- Covers a heated oil tank on a moving head; the operator lifts it off to refill.
- Tank opening: 173 x 126.5 mm with 8.5 mm corners. The tank is 180 mm wide outside, with 3.5 mm walls at the sides and front.
- A soft ring round the opening stands 0.3 mm above the tank's rim. It reaches 0.2 mm inward over the opening's edge.
- Behind the opening, an upright wall starts 4 mm from its rear edge.
- A handle with an M5 stud, 7 mm long, screws in from above. The stud must not stick out below.
- The pump draws up to 12 ml/s, so air must get in.
- The head travels sideways at up to 400 mm/s; the lid must stay put without fasteners.
- Oil at 80 °C. 150 a year.

With no fasteners allowed, the lid needs weight and a locating edge. I mill it from 6061 plate, 180 x 133.5 x 5.5 mm, which comes to about 0.37 kg. Its rear edge stops 0.5 mm short of the upright wall.

Underneath, a rim 2 mm high and 3.7 mm wide drops into the opening with 0.3 mm to spare on each side, and 0.1 mm to the soft ring. Even lying on the proud ring it still enters by 1.7 mm, and this stops the lid from sliding when the head brakes. The outline is symmetrical, so it seats either way round.

The plate alone is too thin for a 7 mm stud. A 16 mm boss, as high as the rim, makes the thread 7.5 mm long, and the stud ends inside it. Boss and rim are cut in the same set-up.

One 1.5 mm hole lets air in. At 12 ml/s the air passes at about 7 m/s, which costs less than a millibar.

The model, in build123d:

```python
"""Lid, as it lies on the tank: the tank's rim is at z = 87, the opening's rear edge at y = -10 and its middle at x = 0; the front looks to -y."""

import math
from build123d import *

PITCH = {3: 0.5, 4: 0.7, 5: 0.8, 6: 1.0}
DRILL_POINT, JIG_POINT = (math.tan(math.radians(90 - angle / 2)) for angle in (140, 118))  # cone height per radius of carbide and HSS drills
TANK_HALF = 90
TANK_FRONT = -140
TANK_Z = (29, 87)
TANK_WALL = 3.5
TANK_R = 8.5
TANK_CORNER = 1.5
TANK_REAR = -10  # inside
LID_T = 5.5
LID_SPIGOT, LID_RIM, LID_BOSS = 2, 4, 16
LID_Y = (TANK_FRONT + TANK_WALL + TANK_REAR) / 2
DOWN = (0, 0, -1)


def both(*values):
    return tuple(sign * v for v in values for sign in (-1, 1))


def rectangle(x, y, r=0, mode=Mode.ADD):
    """A rectangle from its extents, with corner radius r."""
    with Locations((sum(x) / 2, sum(y) / 2)):
        size = abs(x[1] - x[0]), abs(y[1] - y[0])
        RectangleRounded(*size, r, mode=mode) if r else Rectangle(*size, mode=mode)


def facing(point, way):
    """A place at the point whose z axis looks along the way."""
    return Plane(origin=point, z_dir=way).location


def turned(outline):
    """The solid that an outline of (radius, z) sweeps about z."""
    return Solid.revolve(Face(Wire.make_polygon([(r, 0, z) for r, z in outline])), 360, Axis.Z)


def sink(places, outline):
    """Holes of that outline of (radius, depth), along each place's z."""
    tool = turned([(0, outline[0][1]), *outline, *([(0, outline[-1][1])] if outline[-1][0] else [])])
    add([place * tool for place in places], mode=Mode.SUBTRACT)


def bore(points, way, d, depth, lead=0.0, point=0.0):
    """Plain holes, with a lead-in chamfer; blind ones end flat or in the drill's point."""
    mouth = [(d / 2 + lead, 0), (d / 2, lead)] if lead else [(d / 2, 0)]
    sink([facing(p, way) for p in points], [*mouth, (d / 2, depth), *([(0, depth + d / 2 * point)] if point else [])])


def thread_outline(d, engaged, through=0, pitch=None):
    if through:
        return [(d / 2, 0), (d / 2, through)]
    pitch = pitch or PITCH[d]
    core, run_out = (d - pitch) / 2, math.ceil(15 * pitch) / 10
    drilled = engaged + 2 * run_out + 0.1
    return [(d / 2, 0), (d / 2, engaged + run_out), (core, engaged + run_out), (core, drilled), (0, drilled + core * DRILL_POINT)]


def tap(points, way, d, engaged=0, through=0, pitch=None):
    """Tapped holes: blind for a thread that enters so far, or through that thickness."""
    sink([facing(p, way) for p in points], thread_outline(d, engaged, through, pitch))


def tank_room(grow=0.0):
    rectangle(both(TANK_HALF - TANK_WALL + grow), (TANK_FRONT + TANK_WALL - grow, TANK_REAR + grow), TANK_R + grow)


with BuildPart() as lid:
    with BuildSketch(Plane.XY.offset(TANK_Z[1])):
        rectangle(both(TANK_HALF), (TANK_FRONT, TANK_REAR + TANK_WALL), TANK_CORNER)
    extrude(amount=LID_T)
    with BuildSketch(Plane.XY.offset(TANK_Z[1])):
        tank_room(-0.3)
        rectangle(both(TANK_HALF - TANK_WALL - LID_RIM), (TANK_FRONT + TANK_WALL + LID_RIM, TANK_REAR - LID_RIM), TANK_R, Mode.SUBTRACT)
        with Locations((0, LID_Y)):
            Circle(LID_BOSS / 2)
    extrude(amount=-LID_SPIGOT)
    tap([(0, LID_Y, TANK_Z[1] + LID_T)], DOWN, 5, through=LID_T + LID_SPIGOT)
    bore([(0, TANK_REAR - 8, TANK_Z[1] + LID_T)], DOWN, 1.5, LID_T)  # lets air in as the oil falls

result = lid.part
```
